A small animal cage has a front door that drops outward. Something on the upright at each side must stop the shut door from swinging on into the cage.

Datum: the upright's axis, x toward the door, y into the cage, z up from midway between two level bars.
- Upright: 3.5 mm steel wire at x = 0, y = 0.
- Door's side wire: 3.5 mm, vertical, at x = 4.5, y = -0.8 when shut; it can shift 1 mm sideways.
- Level 2 mm wires pass at z = ±12.5, in the layer behind the upright. Keep clear of them.
- The door may go no more than 1 mm past its shut position.
- Load: a 30 N shove by hand, all on one side.
- No sharp end within reach of the animal. Damp, urine, weekly washing.
- 40,000 a year.

The stop has to fill a 23 mm space between bars and catch a wire only 4.5 mm from the upright. I bend a hairpin from 2 mm S355 wire, with its legs 19 mm apart, and weld both legs to the back of the upright. It is 21 mm high overall, which leaves 1 mm to the bars above and below.

Its front face lies 0.5 mm behind the shut door's wire, inside the 1 mm allowed. The round end reaches 14 mm from the upright's axis. The door's wire ends at 7.25 mm even when it has shifted, so it can't slip past, and the animal meets a smooth bow there. The cut ends stop flush with the upright's far side, but they lie on the animal's side of it. Left square, they would have only the coat to blunt them, which misses the need for no sharp end. So both ends are rounded with a cup cutter to a 0.5 mm edge radius before the stop is welded on.

With 30 N at 5.5 mm, where the shifted wire bears, each leg sees 30 x 5.5/2 = 83 N mm, or 83/0.785 = 106 MPa, against a yield of 355. A CNC bender makes it in one plane, and it is powder coated with the panel after welding.

CAD program (CadQuery, mm):

```python
"""Door stop.

Here x is up, y toward the door and z into the cage (the brief's z, x and y).
The origin lies 2.45 mm behind the upright's axis, midway between the level bars.
"""

import cadquery as cq

BAR = 2
FRAME = 3.5
OVERHANG = FRAME / 2
BEND = 9.5  # centre-line radius of the bight, half the leg spacing
REACH = 13  # centre line at the top of the bight
END_R = 0.5  # edge radius of the cut ends, which the animal can reach

path = (
    cq.Workplane("XY")
    .moveTo(BEND, -OVERHANG)
    .lineTo(BEND, REACH - BEND)
    .threePointArc((0, REACH), (-BEND, REACH - BEND))
    .lineTo(-BEND, -OVERHANG)
    .wire()
)

result = (
    cq.Workplane("XZ", origin=(BEND, -OVERHANG, 0))
    .circle(BAR / 2)
    .sweep(path)
    .faces("%PLANE")
    .edges()
    .fillet(END_R)
)
```
